This part carries four plastic cord rings across the front of a 19-inch rack. Measure from the middle of its front face.

- **Rack, 1U:** face 482.6 x 43.65 mm, M6 screws on 465.1 x 31.75 mm, 450 mm between the posts.
- **Rings:** centred at 55.5 and 166.5 mm left and right. Each seats on a flat 20 wide x 39 high. Two studs, 15.5 (level) x 3.5 mm with R1.5 corners, pass through 14.5 mm above and below the middle, and are headed behind to 18.5 x 6.5 mm.
- **Ring tab:** 13 wide, 2.5 thick, its underside level with the face's lower edge, reaching 4 mm behind the front. The top edge must refuse it.
- **Cords:** between neighbouring rings, a 15 x 15 mm plug passes to the inside beside twelve 6 mm cords.

Any ring may be tugged forward with 50 N. Indoor use, light grey, 0.30 kg at most. The rings cannot stand oven heat. We need 50,000 a year.

The tug and the mass limit pull against each other. With openings for the cords, a flat plate of mild steel strong enough for 50 N is too heavy. I fold 1.5 mm DC01 steel into a channel with flanges reaching 10 mm behind the front, which weighs about 265 g. The flanges are 435 mm long, to pass between the posts, and end in round-ended reliefs so the bends do not tear into the ears.

Three 66 x 24 mm openings let plugs through and leave 9.8 mm of face above and below. At 50,000 a year a progressive die pays, followed by powder coat before the rings go on. The coat closes each hole by about 0.16 mm, so the stud slots are 15.9 x 3.9 mm. They stay 3.1 mm from the bends.

Four windows, 14 mm wide, cut through the lower bend only, so a ring offered upside down will not seat. The rack slots are 10.5 x 7 mm, which gives the M6 screws room to find their nuts.

CAD program (CadQuery, mm):

```python
"""Panel. Channel with two ears. Origin: the middle of the face; the flanges point to +y."""

import cadquery as cq

UNIT = 44.45
WIDTH = 482.6
HEIGHT = UNIT - 0.8
SCREW_SPAN, SCREW_RISE = 465.1, 31.75
SLOT_L, SLOT_W = 10.5, 7
EAR_R = 3
SHEET = 1.5  # gauge
BEND_R = SHEET / 2
FLANGE_L = 435  # passes between posts 450 apart
FLANGE_DEPTH = 10  # from the face; the lower flange is like the upper
FLANGE_R = 2
RELIEF_W, RELIEF_DEPTH = 2, 3
OPENING_L, OPENING_W = 66, 24
RINGS, RING_PITCH = 4, 111
STUD_L, STUD_W, STUD_R, STUD_PITCH = 15.5, 3.5, 1.5, 29
STUD_PLAY = 0.4  # in its slot, of which the coat takes two thicknesses
TAB_W = 13
TAB_REACH = 4
TAB_PLAY, WINDOW_R = 0.5, 0.75
RING_X = [(i - (RINGS - 1) / 2) * RING_PITCH for i in range(RINGS)]
WINDOW_W, WINDOW_DEPTH = TAB_W + 2 * TAB_PLAY, TAB_REACH + TAB_PLAY

# Channel
inside = (
    cq.Workplane("YZ")
    .center(SHEET + FLANGE_DEPTH, 0)
    .rect(2 * FLANGE_DEPTH, HEIGHT - 2 * SHEET)
    .extrude(FLANGE_L / 2, both=True)
    .edges("|X and <Y")
    .fillet(BEND_R)
)
channel = (
    cq.Workplane("YZ")
    .center(FLANGE_DEPTH / 2, 0)
    .rect(FLANGE_DEPTH, HEIGHT)
    .extrude(FLANGE_L / 2, both=True)
    .edges("|X and <Y")
    .fillet(BEND_R + SHEET)
    .cut(inside)
    .edges("|Z and >Y")
    .fillet(FLANGE_R)
)

# Ears
ears = (
    cq.Workplane("XZ")
    .rect(WIDTH, HEIGHT)
    .extrude(-SHEET)
    .edges("|Y")
    .fillet(EAR_R)
    .cut(cq.Workplane("XZ").rect(FLANGE_L, HEIGHT).extrude(-SHEET))
)

# Bend reliefs, rack slots, cord openings and stud slots
openings = (
    cq.Workplane("XZ")
    .rarray(FLANGE_L + RELIEF_W, HEIGHT, 2, 2)
    .slot2D(2 * RELIEF_DEPTH, RELIEF_W, 90)
    .rarray(SCREW_SPAN, SCREW_RISE, 2, 2)
    .slot2D(SLOT_L, SLOT_W)
    .rarray(RING_PITCH, 1, RINGS - 1, 1)
    .slot2D(OPENING_L, OPENING_W)
    .extrude(-SHEET)
)
stud_slots = (
    cq.Workplane("XZ")
    .rarray(RING_PITCH, STUD_PITCH, RINGS, 2)
    .rect(STUD_L + STUD_PLAY, STUD_W + STUD_PLAY)
    .extrude(-SHEET)
    .edges("|Y")
    .fillet(STUD_R + STUD_PLAY / 2)
)

# Windows for the rings' tabs, right through the lower bend
windows = (
    cq.Workplane("XY")
    .pushPoints([(x, 0, -HEIGHT / 2) for x in RING_X])
    .box(WINDOW_W, 2 * WINDOW_DEPTH, 2 * RELIEF_DEPTH)
    .edges("(|Y and >Z) or (|Z and >Y)")
    .fillet(WINDOW_R)
)

result = channel.union(ears).cut(openings).cut(stud_slots).cut(windows)
```
